A clip-on current sensor opens at this part, which swings clear of a 19 mm cable and, when shut, presses a loose steel core piece onto its fixed mate. Heights are from the sensor's underside and sideways sizes from the middle: the hinge sockets are 2.5 mm across and 1.9 deep, 14.6 to the right and 55.6 up, in posts 12 mm apart; the core piece is 9 wide along the cable and 3.7 thick, with a flat crown 11.4 long whose underside is 51.9 up when shut, and meets its mate on a plane 45.4 up at the middle that rises 16° to the right; and a fixed catch has its ledge 35.2 up, its tip 19.2 to the left. The press must stay above 5 N after years at 70 °C, the core piece must stay in when the jaw is open, closing may take 30 N, a 1 mm sealing wire must tie the jaw to an eye 13.3 left, 7.7 forward and 44.7 up, and 50,000 are made a year.

Separate springs, pins and a latch would each need fitting, so I mould them all into one polycarbonate piece.

Two bows reach in from the end walls and bear on the core 4 mm from the middle. Shutting the jaw lifts the core 0.8 mm and gives about 9 N when new. The bows taper from 1.45 to 1.1 mm, and the root sees 4.5 × 10 × 6 / (6.6 × 1.45²) = 19 MPa; ageing at 70 °C must show that over 5 N remains.

Four barbs reach 0.5 mm under the core and hold it in the open jaw. Stops above its shoulders keep it from cocking.

The latch loop is 1.05 mm thick and hooks 0.7 mm under the catch. The stubs are 2.3 mm at the root, filleted and tapered, so that they bear close to the jaw. Bevelled cheeks centre the jaw between the posts. The seal eye has a 2.2 mm hole.

The model, in FreeCAD:

```python
"""Jaw."""

import math
import FreeCAD as App
import Part
from FreeCAD import Vector

DRAFT = 0.5
EDGE = 0.5
SMALL_EDGE = 0.3
PLAY = 0.1
SHUT_OFF = 3  # draft where mould steel closes on steel
WINDOW = 21
SIDE = 16.6
POST_IN = 6
LEAD_IN, LEAD_IN_L, CHEEK_BEVEL = 0.6, 1, 0.4  # bevels inside the latch posts and under the cheeks centre the jaw's nose
PIVOT_X = 14.6
PIVOT_Z = 55.6
STUB_D = 2.3
STUB_L = 1.6
EYE_X = -13.3
EYE_Y = 7.7
EYE_D = 4.6
EYE_HOLE = 2.2
EYE_T = 1.2
JAW_EYE_Z = 48.4
CORE_IN, CORE_BUILD, CORE_W, CUT_Z, CUT_ANGLE = 10.7, 3.7, 9, 45.4, 16
CROWN_Z = 51.9
JAW_Y, JAW_IN, JAW_TOP, JAW_SHOULDER, JAW_END, BROW_R = POST_IN - 1.5 * PLAY, 4.7, 58.3, 57.5, 16.3, 1.2
CHEEK_X, ARCH_Z, HEEL_X = 10, 40.7, 15.2
HEEL_R, HEEL_SLOPE, HEEL_FLAT = 1.7, 10, 4  # wide open, the flat behind the round heel lands on the hinge wall's outer edge
RELIEF = [(6, 47.8), (JAW_END, 47.8), (JAW_END, 53.4), (11.4, 53.4)]  # the cheeks are thinner where they pass the hinge posts
BRIDGE_X, BRIDGE_T, JAW_RIB_Y, JAW_RIB_Z, JAW_RIB_W = 3.1, 1.2, 6.6, 50.9, 1.1
FLOAT = 0.8
BARB_X, BARB_Z, BARB_L, BARB_BITE = 5.4, CROWN_Z - FLOAT, 1.4, 0.5
STOP_X, STOP_Y, STOP_Z, STOP_TOP, STOP_L = 10.2, 3.9, 55.2, 56.3, 1.6  # 0.4 above the latched core
BOW_ROOT, BOW_TIP, BOW_CROWN, BOW_W, BOW_T = 14, 4, 58, 6.6, (1.45, 1.1, 1.1)  # thickness at root, crown and tip
BOW_FOOT = BARB_Z + CORE_BUILD + BOW_T[2] / 2
BOW_LINE = [(BOW_ROOT - 0.7, BOW_FOOT), ((BOW_ROOT + BOW_TIP) / 2, BOW_CROWN - BOW_T[1] / 2), (BOW_TIP, BOW_FOOT)]
LATCH_ROOT, LATCH_TIP, LATCH_T, LATCH_NECK, LATCH_ROOT_W, LATCH_TIP_W = (-17.7, 42), (-18.7, 33.6), 1.05, 1.4, 7.4, 5.6
CATCH_Z = 35.2
LOOP_W = 3.2
LOOP_H = 2.1
POLES = App.Placement(Vector(0, 0, CUT_Z), App.Rotation(Vector(0, 1, 0), -CUT_ANGLE))


def polygon(points):
    """A face between corners."""
    return Part.Face(Part.makePolygon(points + points[:1]))


def xz(points):
    """Points in the product's x and z, at y = 0."""
    return [Vector(x, 0, z) for x, z in points]


def draw(outline, y0, y1):
    """Extrudes an outline in x and z from y0 to y1."""
    return outline.translated(Vector(0, y0, 0)).extrude(Vector(0, y1 - y0, 0))


def corners(shape, points):
    """The edges along y that pass through points in x and z."""
    return [e for e in shape.Edges
            if any(math.hypot(e.CenterOfMass.x - p.x, e.CenterOfMass.z - p.z) < 0.01 for p in points)]


def drafted(x0, x1, y0, y1, z0, z1, angle=DRAFT):
    """A block on a rectangle at z0, narrowing by the draft angle towards z1."""
    y0, y1 = sorted((y0, y1))
    inset = abs(z1 - z0) * math.tan(math.radians(angle))
    wires = []
    for z, d in ((z0, 0), (z1, inset)):
        points = [Vector(x0 + d, y0 + d, z), Vector(x1 - d, y0 + d, z), Vector(x1 - d, y1 - d, z), Vector(x0 + d, y1 - d, z)]
        wires.append(Part.makePolygon(points + points[:1]))
    return Part.makeLoft(wires, True, True)


def both_sides(right):
    """The corners of a symmetric outline, from those of its right half."""
    return right + [(-u, v) for u, v in reversed(right)]


def seal_eye(z, root):
    """A lug for the seal wire, standing out forward from y = -root."""
    r = EYE_D / 2
    a, b = Vector(EYE_X - r, -root, z), Vector(EYE_X - r, -EYE_Y, z)
    c, d = Vector(EYE_X + r, -EYE_Y, z), Vector(EYE_X + r, -root, z)
    wire = Part.Wire([
        Part.LineSegment(a, b).toShape(),
        Part.Arc(b, Vector(EYE_X, -EYE_Y - r, z), c).toShape(),
        Part.LineSegment(c, d).toShape(),
        Part.LineSegment(d, a).toShape(),
    ])
    lug = Part.Face(wire).extrude(Vector(0, 0, EYE_T))
    return lug.makeFillet(0.25, [e for e in lug.Edges if e.CenterOfMass.y < -root - PLAY and e.BoundBox.ZLength < 0.01])


def on_cut(x):
    """The point at x on the plane of the pole faces."""
    return Vector(x, 0, CUT_Z + x * math.tan(math.radians(CUT_ANGLE)))


def level_arc(start, end):
    """An arc down to end that leaves start level."""
    run, drop = end.x - start.x, start.z - end.z
    r = (run**2 + drop**2) / (2 * drop)
    half = math.atan(drop / run)
    return Part.Arc(start, start + Vector(r * math.sin(half), 0, r * (math.cos(half) - 1)), end).toShape()


def jaw_body():
    brow, cheek = Vector(-JAW_END, 0, JAW_SHOULDER), on_cut(CHEEK_X).z
    spring = (WINDOW**2 / 4 - (cheek - ARCH_Z) ** 2) ** 0.5
    slope = App.Rotation(Vector(0, 1, 0), HEEL_SLOPE)
    heel, knee = [Vector(PIVOT_X, 0, PIVOT_Z) + slope.multVec(Vector(-run, 0, HEEL_R)) for run in (0, HEEL_FLAT)]
    throat = Vector(HEEL_X, 0, PIVOT_Z - (HEEL_R**2 - (HEEL_X - PIVOT_X) ** 2) ** 0.5)
    left, right = Vector(-BRIDGE_X, 0, JAW_TOP), Vector(BRIDGE_X, 0, JAW_TOP)
    spring_l, spring_r = Vector(-spring, 0, cheek), Vector(spring, 0, cheek)
    edges = [
        Part.LineSegment(left, right).toShape(),
        level_arc(right, knee),
        Part.LineSegment(knee, heel).toShape(),
        Part.Arc(heel, Vector(PIVOT_X + HEEL_R, 0, PIVOT_Z), throat).toShape(),
    ]
    edges += Part.makePolygon([throat, on_cut(HEEL_X - PLAY / 2), on_cut(CHEEK_X), spring_r]).Edges
    edges.append(Part.Arc(spring_r, Vector(0, 0, ARCH_Z + WINDOW / 2), spring_l).toShape())
    edges += Part.makePolygon([spring_l, Vector(-CHEEK_X, 0, cheek), on_cut(-CORE_IN), on_cut(-SIDE), brow]).Edges
    edges.append(level_arc(left, brow))
    body = draw(Part.Face(Part.Wire(edges)), -JAW_Y, JAW_Y)
    body = body.makeFillet(BROW_R, corners(body, [brow]))
    body = body.makeFillet(SMALL_EDGE, corners(body, [throat]))
    return body.makeFillet(0.2, [e for e in body.Edges if e.BoundBox.YLength < 0.01])


def bows():
    """The spring bows, each tapering from the jaw's end wall to a round foot on the upper core."""
    line = Part.Arc(*xz(BOW_LINE)).toShape()
    first, last = line.ParameterRange
    back, belly = [], []
    for t, thick in zip((first, (first + last) / 2, last), BOW_T):
        point, way = line.valueAt(t), line.tangentAt(t)
        out = Vector(way.z, 0, -way.x) * (thick / 2)
        back.append(point + out)
        belly.append(point - out)
    foot = line.valueAt(last) + line.tangentAt(last) * (BOW_T[2] / 2)
    edges = [
        Part.Arc(*back).toShape(),
        Part.Arc(back[-1], foot, belly[-1]).toShape(),
        Part.Arc(*reversed(belly)).toShape(),
    ]
    edges += Part.makePolygon([belly[0], Vector(PIVOT_X, 0, belly[0].z - 1.5), Vector(PIVOT_X, 0, back[0].z), back[0]]).Edges
    bow = draw(Part.Face(Part.Wire(edges)), -BOW_W / 2, BOW_W / 2)
    bow = bow.makeFillet(EDGE, corners(bow, [back[0]]))
    return [bow, bow.mirror(Vector(0, 0, 0), Vector(1, 0, 0))]


def jaw_room():
    # The pocket that guides the upper core, with the room under the bows and the bridge
    nose = on_cut(-SIDE).z
    x, y = BOW_ROOT + PLAY, (BOW_W + 1.2) / 2
    bridge_x, bridge_y = BRIDGE_X + 0.2, JAW_IN - PLAY / 2
    return [
        drafted(-CORE_IN - CORE_BUILD - 0.2, BOW_ROOT + 0.2, -JAW_IN - PLAY / 2, JAW_IN + PLAY / 2, nose, BARB_Z),
        drafted(-x, x, -y, y, BARB_Z, BOW_FOOT),
        drafted(-bridge_x, bridge_x, -bridge_y, bridge_y, BARB_Z, JAW_TOP - BRIDGE_T),
    ]


def jaw_mouth():
    # A rebate that keeps the jaw off the lower core, so that only the pole faces meet
    a, b = on_cut(-CORE_IN - CORE_BUILD - 0.7), on_cut(SIDE)
    low, high = Vector(0, 0, -1), Vector(0, 0, 0.6)
    return draw(polygon([a + low, b + low, b + high, a + high]), -JAW_IN - PLAY / 2, JAW_IN + PLAY / 2)


def bow_openings():
    return [drafted(x0, x1, -JAW_IN, JAW_IN, BARB_Z, JAW_TOP + 1, -DRAFT)
            for x0, x1 in ((-BOW_ROOT, -BRIDGE_X - PLAY), (BRIDGE_X + PLAY, BOW_ROOT))]


def core_stops(side):
    # Ribs that overhang the upper core's shoulders, so that it can't cock or overbend a bow
    stops = []
    for x in (-STOP_X, STOP_X):
        stops.append(drafted(x - STOP_L / 2, x + STOP_L / 2, side * STOP_Y, side * (JAW_IN + 0.3), STOP_Z, STOP_TOP, SHUT_OFF))
        # below them the cheek's draft runs the other way
        stops.append(drafted(x - STOP_L / 2 - 0.3, x + STOP_L / 2 + 0.3, side * (JAW_IN - 0.08), side * (JAW_IN + 0.3), STOP_Z, BARB_Z))
    return stops


def stub(side):
    # Tapered, so that it bears beside its filleted root
    r, root, tip = STUB_D / 2, JAW_Y, POST_IN + STUB_L
    foot, end = Vector(r, root, 0), Vector(r - PLAY, tip, 0)
    bevel = end + (foot - end) * (SMALL_EDGE / (foot - end).Length)
    profile = polygon([
        Vector(0, root - 0.5, 0), Vector(r + 0.3, root - 0.5, 0), Vector(r + 0.3, root, 0), foot,
        bevel, Vector(end.x - SMALL_EDGE, tip, 0), Vector(0, tip, 0),
    ])
    pin = profile.revolve(Vector(0, 0, 0), Vector(0, 1, 0), 360)
    pin = pin.makeFillet(0.25, [e for e in pin.Edges
                                if isinstance(e.Curve, Part.Circle) and abs(e.Curve.Radius - r) < 0.001
                                and abs(e.Curve.Center.y - root) < 0.001])
    place = App.Placement(Vector(PIVOT_X, 0, PIVOT_Z), App.Rotation(Vector(0, 0, 1), 90 - side * 90))
    return pin.transformed(place.toMatrix())


(root_x, root_z), (tip_x, tip_z) = LATCH_ROOT, LATCH_TIP
points = xz([(-16, root_z), (-16, root_z + LATCH_NECK), (root_x - LATCH_T + 0.1, root_z + LATCH_NECK), (tip_x - LATCH_T, tip_z), LATCH_TIP, LATCH_ROOT])
latch = draw(polygon(points), -4, 4)
latch = latch.makeFillet(1.2, corners(latch, [points[2]]))
latch = latch.makeFillet(0.4, corners(latch, [points[5]]))
latch = latch.makeFillet(0.25, corners(latch, points[3:5]))
front = polygon([Vector(0, y, z) for y, z in both_sides([(LATCH_TIP_W / 2, tip_z - PLAY), (LATCH_ROOT_W / 2, root_z + 2)])])
latch = latch.common(front.extrude(Vector(-25, 0, 0)))
latch = latch.cut(Part.makeBox(25, LOOP_W, LOOP_H, Vector(-25, -LOOP_W / 2, CATCH_Z)))

jaw = jaw_body()
for k in (-1, 1):
    y = JAW_Y - CHEEK_BEVEL
    bevel = polygon([
        Vector(-20, k * (y - LEAD_IN), -LEAD_IN_L),
        Vector(-20, k * (y + LEAD_IN), LEAD_IN_L),
        Vector(-20, k * (y + LEAD_IN), -LEAD_IN_L),
    ]).extrude(Vector(40, 0, 0))
    jaw = jaw.cut(bevel.transformed(POLES.toMatrix()))

ribs = polygon(xz(both_sides([
    (BRIDGE_X - JAW_RIB_W, JAW_TOP - BRIDGE_T),
    (BRIDGE_X - JAW_RIB_W, JAW_RIB_Z),
    (BRIDGE_X, JAW_RIB_Z),
    (BRIDGE_X, JAW_TOP),
])))
for k in (-1, 1):
    jaw = jaw.fuse(draw(ribs, k * (JAW_Y - 0.4), k * JAW_RIB_Y))
jaw = jaw.removeSplitter()
for tool in jaw_room() + [jaw_mouth()] + bow_openings():
    jaw = jaw.cut(tool)
jaw = jaw.multiFuse(bows()).removeSplitter()

# barbs under the core
seat, tip, root = BARB_Z, CORE_W / 2 - BARB_BITE, JAW_IN + 0.25
barbs = []
for x in (BARB_X, -BARB_X):
    for k in (-1, 1):
        barb = polygon([Vector(x - BARB_L / 2, k * y, z) for y, z in ((tip, seat), (tip, seat - 0.2), (root, seat - 0.9), (root, seat))])
        barbs.append(barb.extrude(Vector(BARB_L, 0, 0)))
jaw = jaw.multiFuse(barbs).removeSplitter()

relief = polygon(xz(RELIEF))
for k in (-1, 1):
    jaw = jaw.cut(draw(relief, k * (JAW_Y - PLAY / 2), k * JAW_RIB_Y))
    jaw = jaw.multiFuse([stub(k)] + core_stops(k)).removeSplitter()
jaw = jaw.multiFuse([latch, seal_eye(JAW_EYE_Z, JAW_Y - PLAY)]).removeSplitter()
jaw = jaw.cut(Part.makeCylinder(EYE_HOLE / 2, 4 * EYE_T, Vector(EYE_X, -EYE_Y, JAW_EYE_Z - 2 * EYE_T)))

result = jaw.removeSplitter()
Part.show(result)
```
